Design the small gear between a gearmotor and a lead screw in a prosthetic finger drive.

- Shaft: 2.3 mm square with rounded corners, 3 mm long. The gear is glued onto it; nothing else keeps it from sliding off.
- Mating gear: 27 teeth, module 0.5, 20° pressure angle, profile shift −0.4, 2.7 mm wide, hard-anodised aluminium. Centre distance is 9.5 mm.
- Required reduction: about 2.5 to 1.
- Torque: at most 20 N mm, when the motor stalls. The screw locks itself, so no load comes back.
- Speed about 3,100 rpm in short bursts, greased.
- 8,000 a year.

Centres of 9.5 mm at module 0.5 make 38 teeth in all, so the pinion has 11 and the ratio is 2.45.

A hob undercuts 11 teeth unless they are shifted by at least (17 − 11) / 17 = 0.35. I use +0.4, which also cancels the mating gear's −0.4 and keeps the centres. The shift enlarges the root to 4.65 mm, so 0.75 mm of steel remains between the tooth roots and the corners of the 2.35 mm square bore.

Tooth load is only 20 / 2.75 = 7 N, so free-cutting 303 is strong enough; it is turned, broached and hobbed. The teeth are 2.7 mm wide to match the mate, and a 0.3 mm hub brings the length to 3 mm.

The part in FreeCAD (millimetres):

```python
"""Pinion."""

import math
import FreeCAD as App
import Part
from FreeCAD import Vector

PLAY = 0.05
SQUARE = 2.3
MODULE, GEAR_WIDE, TOOTH_WIDE, HUB_D, BACKLASH = 0.5, 3, 2.7, 4.3, 0.05
PINION_TEETH = 11
TOOTH_SHIFT = 0.4


def turned(point, degrees):
    c, s = math.cos(math.radians(degrees)), math.sin(math.radians(degrees))
    return Vector(point[0] * c - point[1] * s, point[0] * s + point[1] * c, 0)


def teeth(count, shift=0, module=MODULE):
    """Involute teeth of 20 degrees, the first on +x."""
    pitch = module * count / 2
    base, root, tip = pitch * math.cos(math.radians(20)), pitch + (shift - 1.25) * module, pitch + (shift + 1) * module
    involute = lambda r: math.tan(math.acos(min(base / r, 1))) - math.acos(min(base / r, 1))
    thick = module * (math.pi / 2 + 2 * shift * math.tan(math.radians(20))) - BACKLASH
    half = lambda r: math.degrees(thick / (2 * pitch) + involute(pitch) - involute(r))
    point = lambda k, side, r: turned((r, 0), 360 * k / count + side * half(r))
    start, edges = max(base, root), []
    middle = (start + tip) / 2
    for k in range(count):
        if start > root:
            edges.append(Part.LineSegment(point(k, -1, root), point(k, -1, start)).toShape())
        edges.append(Part.Arc(point(k, -1, start), point(k, -1, middle), point(k, -1, tip)).toShape())
        edges.append(Part.LineSegment(point(k, -1, tip), point(k, 1, tip)).toShape())
        edges.append(Part.Arc(point(k, 1, tip), point(k, 1, middle), point(k, 1, start)).toShape())
        if start > root:
            edges.append(Part.LineSegment(point(k, 1, start), point(k, 1, root)).toShape())
        edges.append(Part.LineSegment(point(k, 1, root), point(k + 1, -1, root)).toShape())
    return Part.Face(Part.Wire(edges))


count = PINION_TEETH
shift = TOOTH_SHIFT

gear = teeth(count, shift).extrude(Vector(0, 0, TOOTH_WIDE))
hub = Part.makeCylinder(HUB_D / 2, GEAR_WIDE - TOOTH_WIDE, Vector(0, 0, TOOTH_WIDE))
gear = gear.fuse(hub).removeSplitter()

side = SQUARE + PLAY
hole = Part.makeBox(side, side, GEAR_WIDE, Vector(-side / 2, -side / 2, 0))
upright = [e for e in hole.Edges if abs(e.CenterOfMass.z - GEAR_WIDE / 2) < 1e-6]
hole = hole.makeFillet(0.2, upright)

result = gear.cut(hole)
Part.show(result)
```
